The carrier holds two sensing coils close to a moving steel rod and covers the bay in an aluminium block through which they look. Sizes are in mm from the block's side face and, along it, from the sensor head's screw line: the bay is 17.5×79, 3.5 deep, with 5 mm corners, centred at +21; the coils, 3.35 across and 2.6 high, sit at +8.5 and +46.8 with their faces 12.6 deep, in 5.5 mm holes. A countersunk M4 screw holds it at +53.5, a sponge gasket behind it needs a 1 mm gap, and the head's open back, 45.1 wide from −8.5 to +8.5 with an arm 15.2 wide from there down to −17.1, sits over its lower end, where resin bonds the two and the coils' leads pass to a board. It also shows the maker's name; 2,000 yearly, amid weld spatter.

Coil position, lead routing and cover all come from one injection moulding in PBT-GF30, which is stiff, holds its size and insulates.

The plate is 2.5 mm thick, flush with the block and 0.2 mm clear of the bay's walls. That leaves the 1 mm gasket gap, and a stand-off under the screw keeps the gap from closing further.

Two hollow noses, 5.2 mm at the root, reach 12.6 mm in. Each ends in a 3.45 mm pocket for its coil, and a slit lets the leads pass. A channel 0.8 mm deep takes the leads along the back to a slot of 8.4 × 3.6 mm. The coils fit through this slot too, so they can be soldered to the board first.

A 1 mm high collar locates the plate in the head's back and dips into the resin. The screw's head is sunk 0.5 mm, and the name has a raised panel.

The model, in CadQuery:

```python
"""Carrier."""

import math
import cadquery as cq

ROD_D = 16
ROD_PITCH = 31
ROD_XS = (-ROD_PITCH / 2, ROD_PITCH / 2)
SENSOR_X = 36.5
COIL_ZS = (28.5, 66.8)
BAY_W, BAY_Z, BAY_L, BAY_R = 17.5, 41, 79, 5
CARRIER_SCREW_Z = 73.5
HEAD_Z = 20
BAY_DEPTH = 3.5
DRAFT, ROOT_R = 1, 0.3
CARRIER_T, CARRIER_PLAY = 2.5, 0.2
CARRIER_Y = BAY_Z - HEAD_Z
PANEL_W, PANEL_L, PANEL_Y, PANEL_R, PANEL_H, PANEL_SLOPE = 10.5, 36.5, 29.5, 3, 0.7, 45
CARRIER_SCREW_Y, CARRIER_SINK_D, CARRIER_SINK_PLAY, CARRIER_HOLE_D, CARRIER_SCREW_SUNK = CARRIER_SCREW_Z - HEAD_Z, 9.16, 0.1, 4.3, 0.5
COLLAR_T, COLLAR_H, COLLAR_PLAY = 1.2, 1, 0.1  # locates the carrier in the head and dips into the resin
STANDOFF_D = 7.2
COIL_YS = [z - HEAD_Z for z in COIL_ZS]
COIL_D, COIL_H, COIL_GAP, COIL_PLAY = 3.35, 2.6, 0.4, 0.1  # P 3.3 pot core
NOSE_D, NOSE_BORE, NOSE_SLIT, NOSE_DRAFT = 5.2, 2.6, 2, 0.5
NOSE_TIP = ROD_XS[1] + ROD_D / 2 + COIL_GAP - SENSOR_X
CHANNEL_W = 8.4
CHANNEL_DEPTH = 0.8
LEAD_Y = -1.5
LEAD_SLOT_L = 3.6
HEAD_H = 19.5
HEAD_WALL = 1.2
ARM_W = 17
ARM_BOTTOM = -18
ARM_BOTTOM_R = 4
SEAM_Z = 16.5


def lean(depth, angle):
    """How far a drafted wall moves over a depth."""
    return depth * math.tan(math.radians(angle))


def rounded(width, length, radius):
    """A rectangle with round corners."""
    return cq.Sketch().rect(width, length).vertices().fillet(radius)


def carrier_collar():
    """A closed rib that fits the head's open back, from the arm's end to the top wall."""
    wall = HEAD_WALL + COLLAR_PLAY
    grow = lean(SEAM_Z, DRAFT) - wall
    top = HEAD_H / 2 - wall - grow

    def block(grow, angle):
        outline = rounded(ARM_W + 2 * grow, top - ARM_BOTTOM + 2 * grow, ARM_BOTTOM_R + grow)
        return (
            cq.Workplane("XY", origin=(0, (top + ARM_BOTTOM) / 2, 0))
            .placeSketch(outline)
            .extrude(COLLAR_H, taper=angle)
        )

    return block(grow, DRAFT).cut(block(grow - COLLAR_T, -DRAFT))


standoff = BAY_DEPTH - CARRIER_T
channel_floor = CHANNEL_DEPTH - CARRIER_T

carrier = (
    cq.Workplane("XY", origin=(0, CARRIER_Y, -CARRIER_T))
    .placeSketch(rounded(BAY_W - 2 * CARRIER_PLAY, BAY_L - 2 * CARRIER_PLAY, BAY_R - CARRIER_PLAY))
    .extrude(CARRIER_T, taper=DRAFT)
)

# name panel
panel_outline = (
    cq.Sketch()
    .rect(PANEL_W, PANEL_L)
    .vertices(">Y")
    .fillet(PANEL_R)
    .reset()
    .vertices("<Y")
    .fillet(PANEL_R / 3)
)
panel = (
    cq.Workplane("XY", origin=(0, PANEL_Y, 0))
    .placeSketch(panel_outline)
    .extrude(PANEL_H, taper=PANEL_SLOPE)
)
carrier = carrier.union(panel).union(carrier_collar())

# Channel for the coils' leads, and the slot from the head that the coils are passed through
channel_l = COIL_YS[1] - STANDOFF_D / 2 - 1 - LEAD_Y + LEAD_SLOT_L
channel = (
    cq.Workplane("XY", origin=(0, LEAD_Y - LEAD_SLOT_L + channel_l / 2, -CARRIER_T))
    .rect(CHANNEL_W, channel_l)
    .extrude(CHANNEL_DEPTH)
    .edges("|Z")
    .fillet(1)
    .faces(">Z")
    .edges()
    .fillet(ROOT_R)
)
lead_slot = (
    cq.Workplane("XY", origin=(0, LEAD_Y + LEAD_SLOT_L / 4, -CARRIER_T))
    .rect(CHANNEL_W, LEAD_SLOT_L)
    .extrude(CARRIER_T)
    .edges("|Z")
    .fillet(1)
)
carrier = carrier.cut(channel).cut(lead_slot)

# Stand-off under the screw, which sets the gasket's squeeze; the head sets it at the other end
carrier = carrier.union(
    cq.Workplane("XY", origin=(0, (COIL_YS[1] + CARRIER_SCREW_Y) / 2, -CARRIER_T))
    .slot2D(CARRIER_SCREW_Y - COIL_YS[1] + STANDOFF_D, STANDOFF_D, 90)
    .extrude(-standoff)
)

# Slit noses that hold the coils at the rod
length = channel_floor - NOSE_TIP
nose = cq.Workplane(obj=cq.Solid.makeCone(NOSE_D / 2 - lean(length, NOSE_DRAFT), NOSE_D / 2, length))
bore = cq.Workplane(obj=cq.Solid.makeCone(NOSE_BORE / 2, NOSE_BORE / 2 - lean(length, NOSE_DRAFT), length))
seat = cq.Workplane("XY").circle((COIL_D + COIL_PLAY) / 2).extrude(COIL_H)
slit = (
    cq.Workplane("XY", origin=(0, -NOSE_D / 2, 0))
    .rect(NOSE_SLIT, NOSE_D)
    .extrude(length, taper=NOSE_DRAFT)
)
for y in COIL_YS:
    tip = (0, y, NOSE_TIP)
    carrier = carrier.union(nose.translate(tip))
    for tool in (bore, seat, slit):
        carrier = carrier.cut(tool.translate(tip))

# Countersunk screw hole
carrier = (
    carrier.copyWorkplane(cq.Workplane("XY"))
    .pushPoints([(0, CARRIER_SCREW_Y)])
    .hole(CARRIER_SINK_D, CARRIER_SCREW_SUNK - CARRIER_SINK_PLAY)
    .copyWorkplane(cq.Workplane("XY", origin=(0, 0, CARRIER_SINK_PLAY - CARRIER_SCREW_SUNK)))
    .pushPoints([(0, CARRIER_SCREW_Y)])
    .cskHole(CARRIER_HOLE_D, CARRIER_SINK_D, 90)
)

result = carrier
```
